Gritty steel tube from 20 to 76 mm is pressed into a pair of V plates by a moving jaw, and this part is the face that touches it. The V plates stand 64 mm apart. The jaw's body is wider than that, so it stops at their tips. A 20 mm tube then lies with its front 2 mm inside the tips. Heights count from the vise's underside: the tube's axis is at 61 mm, the vise's bed ends at 22 mm and the jaw's top is at 88 mm. Two M5 threads wait behind the jaw's 4 mm wall, 34 mm apart at 45 mm height. The clamping force is 2.5 kN, and 400 vises are built a year.

The jaw's body can't reach the smallest tube, so the face has to stand out from it. At 5 mm thick it enters 5 mm between the V plates, 3 mm more than a 20 mm tube needs. Its width of 60 mm leaves 2 mm on either side there.

It reaches from 25 to 80 mm in height, clear of the bed and well past the tube's axis both ways. The screws are countersunk, and their heads end 10 mm below the line where every tube touches, so the pressure falls on unbroken steel.

Hard scale and grit rub on this face, which calls for C45, hardened. The shape is a plain block, so I saw it from flat bar, drill and countersink it, and harden it afterwards.

CAD program (build123d, mm):

```python
"""Jaw plate."""

from math import acos, sin, tan
from build123d import *

LEFT = (-1, 0, 0)
RIGHT = (1, 0, 0)
AFT = (0, 1, 0)
CLEAR = {4: 4.5, 5: 5.5, 6: 6.6, 8: 9, 10: 11, 12: 13.5}
SUNK_HEAD = 2.24
JAW_FACE_W, JAW_FACE_Z, JAW_FACE_T, JAW_SCREWS = 60, (25, 80), 5, [(-17, 45), (17, 45)]


def span(ends):
    return ends[1] - ends[0]


def about(width):
    return -width / 2, width / 2


def aim(at, way, spin=0):
    """The place at a point whose z points along one of the six ways."""
    return Plane(at, x_dir=AFT if way[0] else RIGHT, z_dir=way).location * Rot(0, 0, spin)


def outline(*corners):
    """A face through corners (u, v) or (u, v, radius)."""
    points, ends, edges = [Vector(c[0], c[1]) for c in corners], [], []
    for k, corner in enumerate(corners):
        here, radius = points[k], corner[2] if len(corner) > 2 else 0
        back, on = (points[k - 1] - here).normalized(), (points[(k + 1) % len(points)] - here).normalized()
        half = acos(max(-1, back.dot(on))) / 2
        ends.append((here + back * radius / tan(half), here + on * radius / tan(half)))
        if radius:
            edges.append(Edge.make_three_point_arc(ends[k][0], here + (back + on).normalized() * radius * (1 / sin(half) - 1), ends[k][1]))
    edges += [Edge.make_line(a[1], b[0]) for a, b in zip(ends, ends[1:] + ends[:1]) if (a[1] - b[0]).length > 1e-6]
    face = Face(Wire.combine(edges)[0])
    return face if face.normal_at().Z > 0 else -face


def prism(face, plane, length, mode=Mode.ADD):
    extrude(plane * face, amount=length, dir=plane.z_dir, mode=mode)


def rectangle(u, v, radius=0):
    return outline((u[0], v[0], radius), (u[1], v[0], radius), (u[1], v[1], radius), (u[0], v[1], radius))


def block(x, y, z, radius=0, mode=Mode.ADD):
    prism(rectangle(x, y, radius), Plane.XY.offset(z[0]), span(z), mode)


with BuildPart() as plate:
    block((-JAW_FACE_T, 0), about(JAW_FACE_W), JAW_FACE_Z)
    with Locations(*[aim((-JAW_FACE_T, y, z), LEFT) for y, z in JAW_SCREWS]):
        CounterSinkHole(CLEAR[5] / 2, SUNK_HEAD * 5 / 2, JAW_FACE_T, 90)

result = plate.part
```
